- Carries one long edge of a robot's sheet-metal deck along the inside of the body's side wall.
- Datum: the wall's inner face, the deck's underside and the middle of the body's length.
- The deck is 1.2 mm thick. Two M3 screws come down through it, 10.8 mm from the wall, at 182 mm to the front and 162 mm to the rear.
- Two M4 posts that carry a liquid tank stand on the deck 18.8 mm from the wall, 148 mm to front and rear, and screw in from above.
- Each post brings 54 N, or 108 N over a door sill.
- The deck's opening begins 38.8 mm from the wall. Lengthways there are 265 mm either way.
- Nuts can't be held from below once the deck is on.
- One is needed for the left wall and one for the right: 2,000 a year.

Left and right walls need mirrored hole patterns. Four 4.2 mm holes, at ±182 and ±162 mm, make one piece fit both sides when it is turned round; two of them stay empty. The 5.4 mm holes for the posts are symmetrical anyway. All are sized for clinch nuts, since nobody can hold a nut below.

The ledge is a 2 mm DC01 angle, 500 mm long, laser cut and bent once. Its 15 mm leg is spot welded to the wall. The level leg is 30 mm wide, so the posts stand 11 mm inside its edge, and it stays 8.8 mm short of the deck's opening.

At 108 N a post bends the angle by 108 × 17.8 = 1,920 N·mm. If only 50 mm of its length helps, that is 58 MPa.

The model, in build123d:

```python
"""Deck ledge. It is pierced for either side."""

from build123d import *

SKIN = 1.2
SHEET = 2
SHANK = {3: 4.2, 4: 5.4, 5: 6.4, 6: 8.7}  # mounting holes of self-clinching nuts and standoffs


def grid(dx, dy, x=0, y=0):
    return [(x + i * dx, y + j * dy) for j in (-1, 1) for i in (-1, 1)]


def pair(dx, y=0, x=0):
    return [(x - dx, y), (x + dx, y)]


WIDTH = 360
SIDE = WIDTH / 2
INNER = SIDE - SKIN
LEDGE_LENGTH, LEDGE_WIDTH, LEDGE_DROP = 500, 30, 15
DECK_HOLES = [*pair(168, -182), *pair(168, 162)]
PILLAR_X, PILLAR_Y = 160, 148
PILLARS = [*grid(PILLAR_X, PILLAR_Y), (0, -PILLAR_Y)]


def holes(spots, d, plane=Plane.XY, depth=None):
    """Holes square to plane in the part being built: through all, or depth to each side of it."""
    with Locations(plane), Locations(*spots):
        Hole(d / 2, depth)


def folded(line, t, plane, r=None):
    """The section of a sheet t thick that lies to the left of line, bent with inner radius r at each corner."""
    near = [Vector(p) for p in line]
    ways = [(b - a).normalized() for a, b in zip(near, near[1:])]
    lefts = [Vector(-way.Y, way.X) for way in ways]
    mitres = [lefts[0], *((a + b) / (1 + a.dot(b)) for a, b in zip(lefts, lefts[1:])), lefts[-1]]
    far = [p + mitre * t for p, mitre in zip(near, mitres)]
    with BuildSketch(plane) as section:
        Polygon(*near, *far[::-1], align=None)
        for k in range(1, len(near) - 1):
            inner, outer = (far[k], near[k]) if ways[k - 1].cross(ways[k]).Z > 0 else (near[k], far[k])
            fillet(section.vertices().sort_by_distance(inner)[0], r or t)
            fillet(section.vertices().sort_by_distance(outer)[0], (r or t) + t)
    return section.sketch


with BuildPart() as ledge:
    extrude(folded([(0, -LEDGE_DROP), (0, 0), (-LEDGE_WIDTH, 0)], SHEET, Plane.XZ), LEDGE_LENGTH / 2, both=True)
    holes([(x - INNER, way * y) for x, y in DECK_HOLES if x > 0 for way in (-1, 1)], SHANK[3])
    holes([(x - INNER, y) for x, y in PILLARS if x > 0], SHANK[4])

result = ledge.part
```
